- Feeler that closes a leaf switch when a small robot touches something; 48 a year.
- Datum: the leaf's hinge, 22 mm to one side of the robot's centre line. The leaf is 18.3 mm long, 4 mm wide and 0.3 mm thick. It slants forward and across, 34 degrees from the crosswise line.
- The feeler must reach at least 50 mm beyond the centre line. A flat wall should meet its outer end first.
- An identical feeler, turned over, comes from the other side at the same height. The two cross and must not touch.
- A ferrule, 4.2 mm wide inside, clamps root and leaf together from 7.7 to 17.7 mm from the hinge. The root must not roll in it.
- The switch closes at 0.5 N on the leaf's end, and turns 10 degrees at most.
- It is knocked and bent aside daily, and must spring back.

Spring wire takes daily knocks, so this is 0.6 mm spring steel, bent cold and blackened.

A single round wire would roll on the leaf. The root is therefore doubled into a hairpin with its legs 2.4 mm apart, 3 mm over all on a 4 mm leaf. The short leg is 10.5 mm long and lies in the ferrule for 9.5 mm. The long leg lies 1.2 mm off the leaf's middle, so a feeler that is turned over passes with 1.8 mm of air.

The wire runs on along the leaf and bends by 32 degrees, 25.5 mm from the hairpin's end. That leaves it 2 degrees off the crosswise line, with its tip 1.8 mm ahead of the bend, and a wall meets the tip first. The tip is 54 mm beyond the centre line and 76 mm crosswise from the hinge, so a touch on the tip alone closes the switch at 0.5 × 18.3 / 76 = 0.12 N. At the leaf's end this bends the wire with 7.3 N mm, or about 345 MPa, far below what spring wire stands. A flat wall needs more: the wire soon gives by those 2 degrees and lies along the wall, and the push moves in toward the bend, 25.4 mm crosswise from the hinge. There it takes up to 0.5 × 18.3 / 25.4 = 0.36 N.

A knock goes on after the leaf has turned its 10 degrees, and then bends the wire alone. Spring wire this thin springs back from about 1500 MPa, or 32 N mm. With 61 mm from the leaf's end to the tip and a bending stiffness of 1310 N mm², a tip that is caught alone can give 32 × 61² / (3 × 1310) = 30 mm more. A flat wall bears on the bend instead, by then 12 mm crosswise from the leaf's end, and there the wire can give only 32 × 12² / (3 × 1310) = 1.2 mm, at 32 / 12 = 2.7 N. Past that the wire may stay bent, so the robot must stop driving as soon as the switch closes.

CAD program (build123d, mm):

```python
"""Whisker. The hairpin's apex lies at the origin, 5.5 mm along the leaf from the hinge, and the long leg above it."""

import math
from build123d import *

BUMPER_VEE = 16
LEAF_LIFT = 18
WHISKER_D, WHISKER_L, WHISKER_START, WHISKER_KNEE, WHISKER_R, WHISKER_SWEEP = 0.6, 76, 5.5, 31, 2, 2
HAIRPIN_R, HAIRPIN_L = 1.2, 10.5  # the root lies doubled on the leaf and can't turn; crossing whiskers pass 2 R apart
WHISKER_BREAK = 0.15  # on the cut ends
WHISKER_BEND = BUMPER_VEE + LEAF_LIFT - WHISKER_SWEEP
WHISKER_SETBACK = WHISKER_R * math.tan(math.radians(WHISKER_BEND / 2))
WHISKER_ROOT = WHISKER_KNEE - WHISKER_START - WHISKER_SETBACK
WHISKER_TIP = WHISKER_L - WHISKER_ROOT - WHISKER_R * math.radians(WHISKER_BEND)

with BuildPart() as whisker:
    with BuildLine():
        short = Line((HAIRPIN_R + HAIRPIN_L, 0, -HAIRPIN_R), (HAIRPIN_R, 0, -HAIRPIN_R))
        hairpin = ThreePointArc(short @ 1, (0, 0, 0), (HAIRPIN_R, 0, HAIRPIN_R))
        root = Line(hairpin @ 1, (WHISKER_ROOT, 0, HAIRPIN_R))
        knee = JernArc(root @ 1, root % 1, WHISKER_R, -WHISKER_BEND)
        Line(knee @ 1, knee @ 1 + (knee % 1) * WHISKER_TIP)
    with BuildSketch(Plane(short @ 0, z_dir=short % 0)):
        Circle(WHISKER_D / 2)
    sweep()
    chamfer([end.edge() for end in whisker.faces().filter_by(GeomType.PLANE)], WHISKER_BREAK)

result = whisker.part
```
